Control panel of a laboratory bath. It closes an opening of 480 × 98 in a sloping cabinet front and carries the controls, which are wired before it is fitted.

Datum: the middle of its front face; x to the right, y up.

- Fixing: M4 nuts in the cabinet at x = −248, 0 and 248, y = ±57.
- Rocker switch, for an opening 22.2 × 30.2 high, at (−219, 0); it snaps into 0.8 to 3 mm.
- Six lamps, M12, at x = −181, −140 and −99, y = ±25.
- Five push buttons, M12, at (−57, 25), (3, 25), (−27, −25), (128, 0) and (167, −25).
- Temperature controller, body 44.4 square, front 48 square, at (79, 0).
- Emergency stop, 22 mm body, at (218, 0), struck with 100 N.
- Room: 530 × 135.
- It must be earthed. 40 a year.

The rocker sets the thickness: it snaps only into 0.8 to 3 mm. I take 2 mm of 5052-H32, which is stiff enough for the emergency stop. That button's collar is about 7 from the opening's edge, so a blow passes almost straight into the cabinet. Aluminium is light to handle with all its wiring, and an earth stud can be welded to its back.

The plate is 510 × 128, which overlaps the opening by 15 all round and gives the six 4.5 mm screw holes metal to sit in.

It is flat, and the laser cuts every opening at once: eleven of 12.2 for lamps and buttons, 22.3 for the stop, 22.2 × 30.4 for the rocker and 45.5 square for the controller. That last one leaves the controller's front 1.25 of cover on each side. The corners are rounded to 3.

CAD program (CadQuery, mm):

```python
"""Fascia."""

import cadquery as cq

STOUT = 2
CLEAR = {3: 3.4, 4: 4.5, 5: 5.5, 6: 6.6, 8: 9, 12: 12.2, 14: 14.2}  # clearance holes
FASCIA_W = 510
FASCIA_H = 128
FASCIA_SCREWS = [(x, y) for x in (-248, 0, 248) for y in (-57, 57)]
ROW = 25  # the two rows of lamps and buttons, above and below the middle
LAMP_XS = (-181, -140, -99)
BUTTONS_AT, RESET_AT = [(-57, ROW), (3, ROW), (128, 0), (-27, -ROW)], (167, -ROW)  # start heat, start drive, stop heat, stop drive
ROCKER_X, CONTROLLER_X, STOP_X = -219, 79, 218
ROCKER_CUT, CONTROLLER_CUT, STOP_HOLE = (22.2, 30.4), 45.5, 22.3

GREEN_LAMPS, RED_LAMPS = [(x, ROW) for x in LAMP_XS], [(x, -ROW) for x in LAMP_XS]

fascia = (
    cq.Workplane("XY")
    .rect(FASCIA_W, FASCIA_H)
    .extrude(-STOUT)
    .edges("|Z")
    .fillet(3)
)

fascia = (
    fascia.workplane(origin=(0, 0, 0))
    .pushPoints(FASCIA_SCREWS)
    .circle(CLEAR[4] / 2)
    .cutThruAll()
) if False else fascia.cut(
    cq.Workplane("XY")
    .pushPoints(FASCIA_SCREWS)
    .circle(CLEAR[4] / 2)
    .extrude(-STOUT)
)
fascia = fascia.cut(
    cq.Workplane("XY")
    .pushPoints(GREEN_LAMPS + RED_LAMPS + BUTTONS_AT + [RESET_AT])
    .circle(CLEAR[12] / 2)
    .extrude(-STOUT)
)
fascia = fascia.cut(
    cq.Workplane("XY").center(STOP_X, 0).circle(STOP_HOLE / 2).extrude(-STOUT)
)
fascia = fascia.cut(
    cq.Workplane("XY").center(ROCKER_X, 0).rect(*ROCKER_CUT).extrude(-STOUT)
)
fascia = fascia.cut(
    cq.Workplane("XY")
    .center(CONTROLLER_X, 0)
    .rect(CONTROLLER_CUT, CONTROLLER_CUT)
    .extrude(-STOUT)
)

result = fascia
```
